An earth fault on the feeder shows as a small sum of the three phase currents. A ring transformer round the whole cable picks it up, and this part is its magnetic core. Yearly need: 400.

Sizes are from the cable's axis. The finished transformer must leave a window 120 mm across. Between window and core come 5 mm of resin and 4 mm of winding. The winding, 100 turns for 100/1 A at 50 Hz, covers the core on all sides. On one side the transformer is screwed to a bracket whose face stands 101 mm from the axis, so core, winding and resin must end before it.

The core is cast in and carries no outside load. Small currents matter most, so keep the magnetising current low. State the voltage that the secondary can give at 1.5 T, so that relay and leads can be matched to it.

For small fault currents the iron should have no air gap and a short path. I therefore wind a closed ring from 0.3 mm grain-oriented strip, tack weld its end and anneal it to remove the stresses of winding. The coil is wound through the ring afterwards, so nothing has to open.

The bore is 138 mm, the least that the 120 mm window allows with 5 mm of resin and 4 mm of winding on each side. A larger bore would only lengthen the magnetic path.

The ring is 166 mm outside and 28 mm high, so its section is 14 x 28 = 392 mm². About 96% of that is iron, the rest being the strip's coating and the gaps between turns, which leaves 376 mm². At 1.5 T the secondary gives 4.44 x 50 x 100 x 0.000376 x 1.5 = 12.5 V. At 1 A that feeds 12.5 ohm in all, winding included. With its winding the ring reaches 87 mm from the axis, which leaves 14 mm before the bracket.

The model, in OpenSCAD:

```openscad
// Ring core.

$fn = 360;

ring_core = [138, 166, 28];
eps = 0.01;

bore = ring_core[0];
outside = ring_core[1];
length = ring_core[2];

difference() {
    cylinder(d = outside, h = length);
    translate([0, 0, -eps])
        cylinder(d = bore, h = length + 2 * eps);
}
```
